Each hand of a dancing toy ends in a clear cover that turns three small lamps, red, green and blue, into many separate spots on the floor, and has to survive falls and a 90 N pull. The hand's two halves close round it with a groove 38.7 mm across and 1.7 high, which has a flat 18.6 mm from the axis on one side, above an opening of 36.8 mm; the lamps sit on a board whose lower face is 3.3 mm above the groove's lower edge. Two per toy make 200,000 a year.

A smooth dome would only glow. To get separate spots I cover it with 75 flat facets on rings round the tip, and put a convex lens of 8 mm radius behind each. In polycarbonate, with an index of 1.585, the focal length is 8 / 0.585 = 13.7 mm. How sharp the spots are has to be seen in a test.

Polycarbonate is clear and takes falls. The facets lie 17.9 mm from the centre, and the lenses are 1.9 mm thick in the middle.

The dome is moulded along its axis, with the facets polished into one half and the lenses into the other. The lenses nearest the rim would lock on the core if they faced their facets squarely, so their axes are held to 73 degrees from the tip. That alone isn't quite enough: each of these 20 lenses stands furthest in 5.4 mm below the flange, and if its curve ran on to the next ring of lenses, 1 mm further down, the core would still catch behind it by 0.06 mm. So each lens is filled in below that line, straight down to the next ring with 0.7 degrees of draft. This adds less than 0.1 mm of plastic, and takes a corner 3.5 mm wide and 1.1 high from the lens's curve.

A flange 38.4 across and 1.5 thick sits in the hand's groove and takes the pull. One flat on it stops the dome from turning.

The model, in CadQuery:

```python
"""Dome. A honeycomb of flat facets, with a convex lens behind each. Its focal length of 14 mm throws each lamp on the floor as a small spot."""

from math import cos, radians, sin, tan
import cadquery as cq

Z = cq.Vector(0, 0, 1)  # the robot faces -Y; +X is its left
DRAFT = 0.7
DOME_R = 18.25
DOME_FLANGE_R = 19.2
DOME_FLANGE_T = 1.5
DOME_WALL = 1.2
FACETS = [(0, 1), (16, 6), (31, 12), (47, 16), (63, 20), (79, 20)]  # angle from the tip, count
LENS_R, LENS_T, LENS_AIM = 8, 1.9, 73  # radius, thickness, and the greatest angle of a lens's axis from the tip


def post(at, way, radius, length, draft):
    """A round post or hole that starts at a point and widens along its way by the draft."""
    return cq.Workplane(obj=cq.Solid.makeCone(radius, radius + length * tan(radians(draft)), length, at, way))


def facets():
    """The turn of each facet about the dome's axis, and its angle from the tip."""
    return [((k + ring / 2) * 360 / count, angle) for ring, (angle, count) in enumerate(FACETS) for k in range(count)]


def facet_way(turn, angle):
    t, a = radians(turn), radians(angle)
    return cq.Vector(-sin(a) * cos(t), -sin(a) * sin(t), -cos(a))


def rim_lens(centre, out):
    """A lens at the rim. From where it stands furthest in it runs straight down with draft, so that it leaves the core."""
    drop = 2  # ends inside the next ring of lenses
    return (
        cq.Workplane(cq.Plane(centre, out, out.cross(Z)))
        .moveTo(0, LENS_R)
        .threePointArc((LENS_R * cos(radians(45)), LENS_R * sin(radians(45))), (LENS_R, 0))
        .lineTo(LENS_R + drop * tan(radians(DRAFT)), -drop)
        .lineTo(0, -drop)
        .close()
        .revolve(360, (0, 0, 0), (0, 1, 0))
    )


radius = DOME_R - 0.35
outside = post(Z * 0.5, -Z, DOME_R - 0.03, DOME_R + 2, -DRAFT)
room = post(Z * 3, -Z, radius - DOME_WALL + 0.1, DOME_R + 5, -DRAFT)
for turn, angle in facets():
    way, axis = facet_way(turn, angle), facet_way(turn, min(angle, LENS_AIM))  # the rim's lenses look down, which cuts their undercut on the core from 0.14 to 0.06; rim_lens fills the rest
    out = facet_way(turn, 90)
    side = out.cross(Z)
    outside = outside.cut(
        cq.Workplane(cq.Plane(way * radius, side, way)).box(80, 80, 30, centered=(True, True, False))
    )
    centre = way * (radius - LENS_T) + axis * LENS_R
    if angle > LENS_AIM:
        room = room.cut(rim_lens(centre, out))
    else:
        room = room.cut(cq.Workplane(cq.Plane(centre, axis, side)).sphere(LENS_R))

flange = (
    cq.Workplane("XY")
    .circle(DOME_FLANGE_R)
    .extrude(DOME_FLANGE_T)
    .cut(cq.Workplane("XY", origin=(0, DOME_R + 0.25, 0)).box(50, 10, 10, centered=(True, False, True)))  # the flat keys it in the cuff
)

result = outside.union(flange).cut(room)
```
